- One of two bearings in the pivot of a wheel's swing arm.
- Housing: a steel boss 87 mm long with a 34 mm bore. One bearing goes in from each end.
- Journal: hardened, ground stainless sleeve, 27.92 mm in diameter, fixed.
- Each end of the boss is 4 mm from a fixed cheek. A 1 mm steel shim, 34 mm across, lies on the cheek, and 0.2 mm of end play must remain.
- Motion: swings through 36°, never a full turn.
- Load: a tilting moment of up to 559 N m on the pair in a laden skid turn.
- Grease is fed between the two bearings. Mud and water must stay out.
- Yearly need: 800.

Slow swinging under high load in mud suits greased bronze better than rolling bearings, whose balls would dent their races in one place. Each bush is 23 mm long, which puts their centres 64 mm apart. The moment then gives 559 / 0.064 = 8.7 kN, or 13.6 MPa on 28 x 23 mm. I allow phosphor bronze 20 MPa.

A 38 mm flange, 2.8 mm thick, takes side thrust against the shim and leaves the 0.2 mm of play. Its mouth is opened to 31.2 mm for 2.5 mm. An O-ring of 2 mm cord sits there in 1.64 mm of radial room, which keeps grease in and grit out.

The outside is 0.05 mm over the housing's size for the press fit. Seat and bore are turned in one chucking, so they run true to each other.

The model, in FreeCAD:

```python
"""Arm bush."""

import FreeCAD as App
import Part
from FreeCAD import Vector

BUSH_FLANGE_T = 2.8
ARM_BUSH_D, ARM_BUSH_L, ARM_BUSH_FLANGE, ARM_BUSH_BORE, ARM_GLAND = 34, 23, 38, 28, (31.2, 2.5)  # an O-ring in each keeps the grease in and the grit out


def bush_profile(bore, outside, flange, thick, length, gland=None):
    mouth = [(bore / 2, gland[1] - thick), (gland[0] / 2, gland[1] - thick), (gland[0] / 2, -thick, 0.3)] if gland else [(bore / 2, -thick, 0.4)]
    return mouth + [(flange / 2, -thick, 0.3), (flange / 2, 0), (outside / 2 + 0.025, 0), (outside / 2 + 0.025, length, 0.6), (bore / 2, length, 0.4)]


ARM_BUSH = bush_profile(ARM_BUSH_BORE, ARM_BUSH_D, ARM_BUSH_FLANGE, BUSH_FLANGE_T, ARM_BUSH_L, ARM_GLAND)


def chamfered(profile):
    """A half section (r, z); a third number breaks that corner."""
    points = []
    for before, corner, after in zip(profile[-1:] + profile[:-1], profile, profile[1:] + profile[:1]):
        here = Vector(corner[0], 0, corner[1])
        if len(corner) > 2:
            for p in (before, after):
                direction = Vector(p[0], 0, p[1]) - here
                direction.normalize()
                points.append(here + direction * corner[2])
        else:
            points.append(here)
    return points


def turn(profile):
    points = chamfered(profile)
    outline = Part.makePolygon(points + points[:1])
    return Part.Face(outline).revolve(Vector(0, 0, 0), Vector(0, 0, 1), 360)


result = turn(ARM_BUSH)
Part.show(result)
```
